The white sheet-metal tray that holds a laboratory robot's solvent bottles needs a contrasting band round its foot, along the front and both sides but not the rear. The tray is 280 mm wide, 412 mm deep and 144 mm high, and its two upright front corners have an outside radius of 25 mm; measured from its lower edge and its mid-depth, each side wall has two open slits at that edge, 1.5 mm wide and 4 mm high, that start 175 mm to the front and to the rear, and the band must hide them. It carries only its own weight, is knocked by hands and wiped, may catch drips of solvent, and is needed 100 times a year.

One strip that follows the tray's wall does the job without a seam at the front. I laser cut it from 1.5 mm aluminium 5052-H32, bend it round the two corners and paint it dark. Aluminium does not rust where a knock chips the paint, and this sheet takes the wide bends easily.

- **Fit:** the inside is 280 mm wide with 25 mm corner radii, the same as the tray's outside, so the band lies flat against the wall and can be glued. That needs no holes in the tray.
- **Sides:** they run the full 412 mm and are 26 mm high, which covers the 4 mm slits at both ends.
- **Front:** the upper edge slopes down to a height of 13 mm over the middle.
- **Bends:** the slopes end 103 mm from the centre and the bends begin at 115 mm. The strip therefore has its full, even height wherever it is bent.
- **Edges:** the laser leaves them square, and a hand that wipes the tray runs along them. I therefore break them by 0.3 mm on both faces, before the strip is bent and painted.

The model, in CadQuery:

```python
"""Tray trim."""

import cadquery as cq

SKIN = 1.5
CAB_W = 280
CAB_D = 412
CAB_R = 25
EDGE_BREAK = 0.3  # the cut edges that a hand meets


def wrap(inset, height):
    """A sheet round the front and both sides."""

    def block(inset, radius):
        """A solid block that runs to the back edge, with its front corners rounded."""
        return (
            cq.Workplane("XY", origin=(0, inset - CAB_D / 2, 0))
            .box(CAB_W - 2 * inset, CAB_D - inset, height, centered=(True, False, False))
            .edges("|Z")
            .edges("<Y")
            .fillet(radius)
        )

    return block(inset, CAB_R - inset).cut(block(inset + SKIN, CAB_R - inset - SKIN))


notch = (
    cq.Workplane("XZ", origin=(0, -CAB_D / 2, 0))
    .polyline([(86, 13), (103, 26), (103, 30), (-103, 30), (-103, 26), (-86, 13)])
    .close()
    .extrude(5, both=True)
    .edges("|Y")
    .edges("<Z")
    .fillet(8)
)

trim = wrap(-SKIN, 26).cut(notch)

# Broken on both faces; the short edges across the sheet and the smooth limits of the bends are left out
rims = [edge for edge in trim.edges("(not |Z) or >Y").vals() if abs(edge.Length() - SKIN) > 0.001]
trim = trim.newObject(rims).chamfer(EDGE_BREAK)

result = trim
```
